After assembly a centrifuge rotor is balanced by taking metal from one of two small inserts, fitted opposite each other. This is the insert.

- It sits in a through bore of 16 mm in a 17-4PH steel arm, 134 mm from the rotor axis. The bore's upper edge has a 0.3 mm lead; the boss round it is 26 mm across and 30 deep.
- It goes in from above and must stop at the arm's top face.
- At least 300 g·mm of correction must be available from one insert, with the rotor assembled.
- It stays put at 6,000 rpm, where it is thrown sideways against the bore, and through autoclaving at 121 °C.
- Two per rotor: 1,000 a year.

The insert is a flanged bush, pressed in. Its shank is 16.03 mm in a 16 mm bore. It is made of the same 17-4PH as the arm, so both grow alike in the autoclave and the press stays.

The flange, 20 mm across and 1.2 thick, stops it on the top face and stays within the 26 mm boss. The shank is 8 mm long, with a 0.5 mm chamfer to start it.

Balancing means boring out the middle from above. Opening the 12.5 mm bore to 14.5 removes about 370 mm³, or 2.9 g. At 134 mm that is 386 g·mm, and a wall of nearly 0.8 mm remains. The 90° countersink is 14.5 mm wide at the top.

It is turned from aged bar, so no heat treatment follows to disturb the fit.

The model, in build123d:

```python
"""Trim bush."""

from build123d import *

CHAMFER = 0.5
EYE_BORE = 16
BUSH_D, BUSH_L, BUSH_FLANGE, BUSH_T, BUSH_BORE, BUSH_SINK = EYE_BORE + 0.03, 8, 20, 1.2, 12.5, 14.5
UP, DOWN = (Align.CENTER, Align.CENTER, Align.MIN), (Align.CENTER, Align.CENTER, Align.MAX)


def rims(part, *circles):
    """The edges round the axis that have these diameters and heights."""
    return [e for e in part.edges().filter_by(GeomType.CIRCLE) for d, z in circles
            if abs(2 * e.radius - d) < 0.01 and (e.arc_center - Vector(0, 0, z)).length < 0.01]


with BuildPart() as bush:
    Cylinder(BUSH_FLANGE / 2, BUSH_T, align=UP)
    Cylinder(BUSH_D / 2, BUSH_L, align=DOWN)
    chamfer(rims(bush, (BUSH_D, -BUSH_L), (BUSH_FLANGE, BUSH_T)), CHAMFER)
    with Locations((0, 0, BUSH_T)):
        CounterSinkHole(BUSH_BORE / 2, BUSH_SINK / 2, counter_sink_angle=90)

result = bush.part
```
